An upright support carries the charging gearmotor in a circuit breaker's housing, indoors, against a chain that pulls the motor upward with up to 2 kN; 1,500 are needed a year. With y rearward and z up from the breaker's datum, the motor bears on the support's right face, its 14 mm shaft at y 66, z 175.5 and its four M6 threads 26 mm before and behind the shaft, 26 below and 20 above; it goes in from the front with a 48 mm sprocket already on the shaft, and must shift 1.5 mm up and down to set the chain. The support stands on a floor at z 56 and meets a shelf's underside at z 116 and a wall sloping from y 197, z 116 to y 146, z 275, while a 30 mm shaft turns at y 122, z 176 and a 16 mm pin must pass at y 216, z 86.

The sprocket is wider than any sensible shaft hole, so the shaft needs a way in from the front edge. An 18 mm slot runs back to y 75. It leaves 2 mm above and below the shaft, enough for the 1.5 mm of chain setting.

The four screw holes are upright slots, 6.6 mm wide with 3 mm between end centres. Friction holds the motor in them: each M6, at about 8 kN and a friction of 0.12, holds 0.96 kN. Its share of the chain's pull is 0.5 kN, and the pull's twist about the shaft adds 0.3 kN.

The plate is 4 mm S235, cut by laser and left flat. Its outline follows floor, shelf and sloping wall, so it can be welded along all three and braces them. It stops at z 240, above the upper screws. Holes of 34 and 17 mm clear the shaft and let the pin through.

CAD program (FreeCAD, mm):

```python
"""Motor gusset. The gearmotor's shaft slides into its slot, and long holes let it down to tension the chain.

Drawn lying flat: x here is the breaker's y, y is its z, and the motor bears on the face at z = SHEET.
"""

import math
import FreeCAD as App
import Part
from FreeCAD import Vector

SHEET, BEND_R = 4, 4
BACK_Y, SHELF_Y = 150, 200
FLOOR_Z = 52
SHELF_Z = 120
KINK_Z = 276
PIVOT_HOLE = 17
PARTITION_END = 240
GUSSET_TOP = 240
MAIN, ROCKER = Vector(122, 176, 0), Vector(216, 86, 0)
GEAR = Vector(66, 175.5, 0)
CHAIN_TAKE_UP = 3
GEAR_SCREWS = [GEAR + Vector(a, b, 0) for a in (-26, 26) for b in (-26, 20)]


def inside_back(z):
    """The inside of the back plate's slope at height z."""
    lean = math.atan2(SHELF_Y - BACK_Y, KINK_Z - SHELF_Z)
    return BACK_Y + (KINK_Z - z) * math.tan(lean) - SHEET / math.cos(lean)


def slot(a, b, r):
    """A long hole of radius r between the centres a and b, through the sheet."""
    along = (b - a).normalize() * r
    side = Vector(-along.y, along.x, 0)
    edges = [
        Part.Arc(a + side, a - along, a - side).toShape(),
        Part.LineSegment(a - side, b - side).toShape(),
        Part.Arc(b - side, b + along, b + side).toShape(),
        Part.LineSegment(b + side, a + side).toShape(),
    ]
    return Part.Face(Part.Wire(edges)).extrude(Vector(0, 0, SHEET))


def gusset_outline(front_top):
    low, shelf = FLOOR_Z + SHEET, SHELF_Z - SHEET
    front = Vector(0, front_top, 0)
    foot = Vector(inside_back(shelf), shelf, 0)
    points = [
        front,
        Vector(inside_back(GUSSET_TOP), GUSSET_TOP, 0),
        foot,
        Vector(PARTITION_END, shelf, 0),
        Vector(PARTITION_END, low, 0),
        Vector(0, low, 0),
    ]
    body = Part.Face(Part.makePolygon(points + points[:1])).extrude(Vector(0, 0, SHEET))
    middle = Vector(0, 0, SHEET / 2)
    corners = [e for e in body.Edges
               if any((e.CenterOfMass - p - middle).Length < 1e-3 for p in (front, foot))]
    body = body.makeFillet(BEND_R + SHEET, corners)
    return body.cut([
        Part.makeCylinder(34 / 2, SHEET, MAIN),
        Part.makeCylinder(PIVOT_HOLE / 2, SHEET, ROCKER),
    ])


plate = gusset_outline(GUSSET_TOP)
take_up = Vector(0, CHAIN_TAKE_UP / 2, 0)
plate = plate.cut([slot(p - take_up, p + take_up, 6.6 / 2) for p in GEAR_SCREWS])
plate = plate.cut(slot(Vector(-10, GEAR.y, 0), GEAR, 9))

result = plate
Part.show(result)
```
